- Ties a universal joint to an aluminium base in a snake arm; it alone passes the arm's pull and twist between them.
- Datum: its foot, z = 0, bearing on a shim or a shoulder screw.
- Base: 10 mm bore from z = -0.5 to 10.5. A slot 9 mm wide crosses the 17.8 mm boss along x, from z = 5.5 to the top. Keep 0.5 mm of free downward travel.
- Screw: M5, from below, reaching up to 9.5 mm in.
- Joint hub: begins at z = 16.5, with a 10 mm bore 10.5 mm deep. A hardened 4 mm pin crosses it along y at z = 21.5 and must be tight in this part.
- Loads: 800 N pull; 18 N m twist, reversing; 160 N sideways at the joint centre, z = 35.5.
- Dry, indoors. 32 a year. Low mass matters.

Reversing twist is the hard case, so the part is 42CrMo4, bought hardened and tempered, then turned, milled and cross-reamed.

In the base, a tongue 13 mm long and 8.97 mm wide lies in the slot and takes the twist. Its underside is at 6 mm, which leaves the 0.5 mm of travel.

In the hub, the 9.97 mm spigot is solid round the cross pin. The pin's bearing pressure peaks at 6 × 18,000 / (4 × 9.97²) = 272 MPa; a bore up the middle would take away part of that bearing length. The M5 hole is therefore blind: 12 mm of thread, drilled 15 mm deep, ending below the spigot. The pin hole is 3.98 mm, for a press fit.

Between base and hub the stud necks to 8.5 mm with 1.5 mm radii, to save mass. Beside the 5 mm thread, 18 N m gives about 170 MPa of shear there. A 1 mm chamfer at each end leads it into its bores.

The model, in CadQuery:

```python
"""Stud."""

import math
import cadquery as cq

CENTRE_Z = 50
PLAY = 0.1
SLIP = 0.03
TIGHT = 0.02
PITCH = {2: 0.4, 2.5: 0.45, 3: 0.5, 5: 0.8}
DRILL_POINT = 118
BASE_TOP = 25
STUD_D = 10
STUD_Z = 14.5
STUD_LEAD = 1
STUD_NECK_D = 8.5
STUD_NECK_R = 1.5
STUD_TAP_DEPTH = 12
STUD_DRILL_DEPTH = 15  # the hole ends in the neck: the spigot is solid round the cross pin, which passes the twist both ways
TONGUE_D = 16  # as turned
TONGUE_L = 13
TONGUE_W = 9
TONGUE_Z = 20.5
STUD_SCREW = 5
JOINT_L = 38
JOINT_BORE_DEPTH = 10.5
CROSS_PIN = (4, 14)  # ISO 8734
CROSS_PIN_IN = 5
YOKE_Z = CENTRE_Z - JOINT_L / 2


def point_length(diameter):
    """How far the point of a drill stands ahead of its full diameter."""
    return diameter / 2 / math.tan(math.radians(DRILL_POINT / 2))


def tapped_hole(size, tap_depth, drill_depth):
    """A blind tapped hole up from z = 0, with its tap drill and the drill's point."""
    core = size - PITCH[size]
    return (
        cq.Workplane("XZ")
        .polyline([
            (0, 0),
            (size / 2, 0),
            (size / 2, tap_depth),
            (core / 2, tap_depth),
            (core / 2, drill_depth),
            (0, drill_depth + point_length(core)),
        ])
        .close()
        .revolve(360, (0, 0, 0), (0, 1, 0))
    )


STUD_L = YOKE_Z + JOINT_BORE_DEPTH - 2 * PLAY - STUD_Z
STUD_NECK_Z, STUD_NECK_L = BASE_TOP - STUD_Z, YOKE_Z - BASE_TOP
STUD_FLAT_L = STUD_NECK_Z + STUD_NECK_R
STUD_PIN_Z = YOKE_Z + CROSS_PIN_IN - STUD_Z

shaft = (
    cq.Workplane("XY")
    .circle((STUD_D - SLIP) / 2)
    .extrude(STUD_L)
    .faces("<Z or >Z")
    .edges()
    .chamfer(STUD_LEAD)
)
tongue = (
    cq.Workplane("XY", origin=(0, 0, TONGUE_Z - STUD_Z))
    .circle(TONGUE_D / 2)
    .extrude(BASE_TOP - TONGUE_Z)
)
neck_profile = (
    cq.Sketch()
    .push([((STUD_NECK_D + STUD_D) / 2, STUD_NECK_Z + STUD_NECK_L / 2)])
    .rect(STUD_D, STUD_NECK_L)
    .reset()
    .vertices()
    .fillet(STUD_NECK_R)
)
neck = cq.Workplane("XZ").placeSketch(neck_profile).revolve(360, (0, 0, 0), (0, 1, 0))
flats = (
    cq.Workplane("XY")
    .circle(TONGUE_D / 2 + PLAY)
    .rect(TONGUE_L, TONGUE_W - SLIP)
    .extrude(STUD_FLAT_L)
)
pin_hole = (
    cq.Workplane("XZ", origin=(0, 0, STUD_PIN_Z))
    .circle((CROSS_PIN[0] - TIGHT) / 2)
    .extrude(STUD_D, both=True)
)

result = (
    shaft.union(tongue)
    .cut(neck)
    .cut(flats)
    .cut(tapped_hole(STUD_SCREW, STUD_TAP_DEPTH, STUD_DRILL_DEPTH))
    .cut(pin_hole)
)
```
